Finger and thumb grip this knob to tune a mandolin string, with up to 0.1 N·m. It goes on the end of a 3.5 mm steel shaft that has a flat 1.2 mm from its axis over the last 8 mm, and it may not reach further down the shaft than the flat does. Its neighbours sit on parallel shafts 23 mm apart and fingers must get between them; with eight on every instrument, 4,800 are needed a year. It should feel smooth and shrug off sweat.

At 4,800 a year a small mould pays, so the button is injection-moulded in acrylic, smooth as it leaves the tool.

It is a lens, 14.2 mm across and 6.4 mm thick. Finger and thumb press on its broad faces, and 0.1 N·m needs a couple of only about 7 N at the rim. Next to its neighbour it leaves 9 mm for fingers. The domed faces slope away from the middle plane, so the mould parts there and needs no added draft.

The lens is cut flat 6 mm from its centre, where the shaft enters. A slide forms this face and the D-shaped hole. The hole is 0.05 mm clear all round for glue and 8.3 mm deep, so the shaft's end never holds the button off. The flat carries the torque and the glue only keeps the button on.

The weak spot is the hole's mouth, where the wall is only 0.5 mm; a thicker lens would cure it but feel clumsy.

The model, in CadQuery:

```python
"""Button."""

from math import cos, radians, sin, sqrt
import cadquery as cq

GLUE = 0.05  # glue line in the joints
SHAFT_D, SHAFT_FLAT, SHAFT_IN = 3.5, 1.2, 8
BUTTON = [(42, 6), (3, 168), (42, 6)]
BUTTON_NECK = 6


def button_blank():
    (face_r, face_angle), (rim_r, _), _ = BUTTON
    a = radians(face_angle)
    rim_x = (face_r - rim_r) * sin(a)  # centre of the rim's arc
    face_z = (face_r - rim_r) * cos(a)  # centre of the lower face's arc
    height = 2 * (face_r - face_z)
    edge_x, edge_z = face_r * sin(a), rim_r * cos(a)
    mid_x, mid_z = face_r * sin(a / 2), face_r * cos(a / 2) - face_z

    blank = (
        cq.Workplane("XZ")
        .moveTo(0, -height / 2)
        .threePointArc((mid_x, -mid_z), (edge_x, -edge_z))
        .threePointArc((rim_x + rim_r, 0), (edge_x, edge_z))
        .threePointArc((mid_x, mid_z), (0, height / 2))
        .close()
        .revolve(360, (0, 0), (0, 1))
    )
    beyond_neck = cq.Workplane("YZ").workplane(offset=-BUTTON_NECK).rect(20, 20).extrude(-10)
    return blank.cut(beyond_neck)


def button_socket():
    r, flat = SHAFT_D / 2 + GLUE, SHAFT_FLAT + GLUE
    half = sqrt(r**2 - flat**2)
    return (
        cq.Workplane("YZ")
        .workplane(offset=-BUTTON_NECK)
        .moveTo(flat, -half)
        .threePointArc((-r, 0), (flat, half))
        .close()
        .extrude(SHAFT_IN + 0.3)
    )


result = button_blank().cut(button_socket())
```
